Design the piece that joins an aircraft's propeller motor to its firewall, so that the motor can be taken off from the front with its bell in place. The motor's 36 mm base has four M3 threads on a 25 mm circle, screwed from behind, and its turning bell is 42 mm across; the firewall has M3 nuts at the corners of a 35 mm square about the same axis and a window 25 mm wide and 37 mm high, through which three 4 mm leads pass 14.5 mm below the axis, and a 1.4 mm sensor lead 10.7 mm below it. It carries 20 N of thrust and 0.6 N m, and in a hard landing 130 g across the axis on 0.21 kg centred 32 mm ahead of the firewall; 1,000 a year.

A flat cross puts both sets of holes on the same diagonals, and leaves the space between its arms open for the leads. It is laser-cut from 3 mm aluminium 6061-T6, tumbled and anodised black.

The outer holes lie 24.7 mm from the axis. An M3 head then comes within 22 mm of it, 1 mm clear of the bell's 21 mm, so a key reaches all four screws from ahead. The motor's own screw heads sit behind, inside the firewall's window.

The arms are 8 mm wide, on an 18 mm hub with a 10 mm bore, and 2 mm fillets ease the corners. Thrust and torque are small for this section, but the hard landing is not, and it sets the thickness and the alloy. A cross of 2 mm 5052-H32, which yields near 190 MPa, would see 235 MPa at the inner hole with its ends held flat, and up to 470 MPa if they tilt. The 3 mm cross puts the motor 1 mm further ahead, so the landing makes 8.8 N m, or about 126 N an arm. That gives up to 215 MPa if the outer end can tilt, and half if the screw holds it flat; 6061-T6 yields near 275 MPa. A cross that a worse crash bends can be renewed from the front.

To keep the propeller in its place, the designer of its adapter is asked to make that 1 mm shorter between motor and propeller. The screws into the firewall are M3 x 8, since M3 x 6 would only end flush with its nuts. The motor's own screws are M3 x 6, and enter its threads by 3 mm.

CAD program (OpenSCAD, mm):

```openscad
// Motor mount. A cross whose outer screws stand clear of the bell, so that the motor comes off from the front.

$fn = 96;
eps = 0.01;

MOTOR_HOLES = 25;

// thickness for a hard landing, in 6061-T6
MOUNT_T = 3;
MOUNT_HOLES = [35, 35];
MOUNT_ARM = 8;
MOUNT_HUB = 18;
MOUNT_BORE = 10;
MOUNT_SCREW = 3.2;
MOUNT_FILLET = 2;

function corners(size, x = 0) =
    [for (i = [-1, 1], j = [-1, 1]) [x + i * size[0] / 2, j * size[1] / 2]];

function cross_points(d, turn = 45) =
    [for (a = [0:90:270]) d / 2 * [cos(turn + a), sin(turn + a)]];

module slot(length, width) {
    hull()
        for (i = [-1, 1])
            translate([i * length / 2, 0])
                circle(d = width);
}

module outline() {
    offset(r = -MOUNT_FILLET)
        offset(delta = MOUNT_FILLET)
            union() {
                circle(d = MOUNT_HUB);
                for (turn = [45, -45])
                    rotate(turn)
                        slot(norm(MOUNT_HOLES), MOUNT_ARM);
            }
}

module mount() {
    difference() {
        linear_extrude(height = MOUNT_T)
            outline();

        translate([0, 0, -eps])
            cylinder(d = MOUNT_BORE, h = MOUNT_T + 2 * eps);

        for (p = concat(cross_points(MOTOR_HOLES), corners(MOUNT_HOLES)))
            translate([p[0], p[1], -eps])
                cylinder(d = MOUNT_SCREW, h = MOUNT_T + 2 * eps);
    }
}

mount();
```
